A steel swivel turns through 28° in the steel thumb rocker of a prosthetic hand, and this bearing keeps steel off steel for the product's life on one filling of grease. The swivel's journal is 5.97 mm in diameter and ends below in a head 8.3 mm across; measured from the rocker's lower face the seat is 5.1 mm long, in steel about 10 mm wide that can be bored to suit, and the thumb link pulls on the swivel 8 mm above that face. At full grip the pull is 500 N, of which about 410 N acts sideways and 290 N draws the head up against the rocker; 250 pieces a year.

There are two loads, sideways and axial, so the bush needs a flange. The swivel's head bears on an 8.5 x 0.7 mm flange: 290 N on about 26 mm² is 11 MPa. The flange sits in a recess, flush with the rocker's lower face.

The bore is reamed to 6.02 mm, 0.05 mm over the journal. Pressing the bush in closes it by 0.015 to 0.02 mm, which leaves about 0.03 mm of running play. The 410 N averages 13 MPa over the 5.1 mm length. It acts 2.9 mm outside the bush, however, so the pressure at the upper mouth rises to roughly 100 MPa. Phosphor bronze can bear that in slow, short movements, and using the whole length keeps it from being higher.

With a wall of only 0.6 mm the body is 7.22 mm outside, a 0.02 mm press in a 7.2 mm hole, and leaves most of the rocker's steel in place. A small chamfer starts it into the hole. It is turned and reamed in one chucking, so flange and bore are square.

The model, in build123d:

```python
"""Swivel bush. z runs up the swivel's axis; the rocker's lower face, flush with the flange, is at z = 5."""

from build123d import *

Z = Vector(0, 0, 1)
CUT = Mode.SUBTRACT
PRESS = 0.02
PITCH = {1.6: 0.35, 2: 0.4, 2.5: 0.45, 3: 0.5, 4: 0.7, 6: 1}  # ISO 261 coarse
ROCKER_LEDGE = (5, 10.1)
SWIVEL_JOURNAL = 6
SWIVEL_BUSH = 7.2
SWIVEL_FLANGE = (8.5, 0.7)


def point(frame, *p):
    return (frame * Pos(*p)).position


def heading(frame, v):
    return point(frame, v) - frame.position


def facing(at, way):
    """A frame at that point with its z along that way."""
    return Location(Plane(at, z_dir=way))


def pilot(hole):
    """Diameter and full depth of the drill that goes first."""
    if hole.kind == "tap":
        return round(hole.d - PITCH[hole.d], 2), hole.depth + 2 * PITCH[hole.d]
    return (round(hole.d - 0.2, 1), hole.depth + 0.6) if hole.kind == "ream" else (hole.d, hole.depth)


def cut_holes(holes):
    for hole in holes:
        d, deep = pilot(hole)
        r, mouth = hole.d / 2, max(hole.sink - hole.d, 0) / 2
        line = [(0, 0), *([(r + mouth, 0)] if mouth else []), (r, mouth), (r, hole.depth)]
        if not hole.through and d < hole.d:
            line += [(d / 2, hole.depth), (d / 2, deep)]
        spin(line + [(0, hole.depth if hole.through else deep + 0.18 * d)], facing(hole.at, hole.way), CUT)


def spin(line, at=Location(), mode=Mode.ADD):
    """Revolves a closed line of (radius, z)."""
    face = Face(Wire.make_polygon([(r, 0, z) for r, z in line]))
    revolve(at * face, Axis(at.position, heading(at, Z)), mode=mode)


def sleeve_line(bore, d, start, end, edge=0.2):
    return [(bore / 2, start), (d / 2 - edge, start), (d / 2, start + edge), (d / 2, end - edge), (d / 2 - edge, end), (bore / 2, end)]


def ring_line(bore, d, start, end):
    return [(bore / 2, start), (d / 2, start), (d / 2, end), (bore / 2, end)]


FLANGE_SEAT = ROCKER_LEDGE[0] + SWIVEL_FLANGE[1]
SWIVEL_BUSH_LINE = [*ring_line(SWIVEL_JOURNAL + 0.02, SWIVEL_FLANGE[0], ROCKER_LEDGE[0], FLANGE_SEAT)[:3], ((SWIVEL_BUSH + PRESS) / 2, FLANGE_SEAT),
                    *sleeve_line(SWIVEL_JOURNAL + 0.02, SWIVEL_BUSH + PRESS, *ROCKER_LEDGE)[3:]]
line = SWIVEL_BUSH_LINE
holes = ()

with BuildPart() as piece:
    spin(line)
    cut_holes(holes)

result = piece.part
```
